Two lines run down to a steered wheel motor: a 10 mm power cable and a 5 mm brake Bowden. This piece, welded to the outer face of the wheel's fork, turns with it 80 degrees each way and keeps both lines off the tyre. Measured from that face, 93 mm above the wheel's axle, the cable must pass 60 mm out and the Bowden 42 mm out, each in a bought clip whose M5 screw sits 13 mm nearer the fork; the clips lie on opposite faces. Allow for a snagged line pulling with 100 N, and for road grit and damp. One goes into each machine, 300 a year.

Two screw points in a row on a welded foot need no more than a flat bar. I laser-cut it from 7.94 mm mild steel, tap it, and weld and coat it with the fork.

It is 66 mm long and 24 mm high, with its two M5 threads 47 and 29 mm from the fork. The 8 mm screws reach 6.2 mm into the plate, 1.2 diameters of engagement, so no nut has to be held beside the tyre. With one clip on each face, the two lines don't crowd each other.

A 100 N pull along the travel at 60 mm bends the root to 6,000 / 252 = 24 MPa, so strength doesn't set the size. The free corners are rounded to 5 mm, but only in the plate's outline. Both lines cross its long edges about 2 mm off the faces, and those edges are drawn square, so a moving cable can chafe on them. They must be ground to a 2 mm radius before the arm is coated.

The model, in FreeCAD:

```python
"""Cable arm. It turns with the fork, and holds the wheel's cable and the brake's Bowden away from the tyre.
x = 0 lies in the wheel's middle and z = 0 on the floor: the fork's outer face is at x = -69.94, the axle at z = 125."""

import FreeCAD as App
import Part
from FreeCAD import Vector

T4 = 7.94
FORK_HALF = 62
WHEEL_CABLE, BOWDEN = 10, 5  # both rise beside the wheel, and bow freely only above the tyre
CLIP_X = {WHEEL_CABLE: -130, BOWDEN: -112}
CLIP_Z = 218
CLIP_REACH = 13

root, tip = -FORK_HALF - T4, CLIP_X[WHEEL_CABLE] - 6
arm = Part.makeBox(root - tip, T4, 24, Vector(tip, -T4, CLIP_Z - 12))
corners = [e for e in arm.Edges if abs(e.CenterOfMass.x - tip) < 0.01 and abs(e.Length - T4) < 0.01]
arm = arm.makeFillet(5, corners)

holes = [Part.makeCylinder(5 / 2, T4 + 2, Vector(x + CLIP_REACH, 1, CLIP_Z), Vector(0, -1, 0)) for x in CLIP_X.values()]

result = arm.cut(holes)
Part.show(result)
```
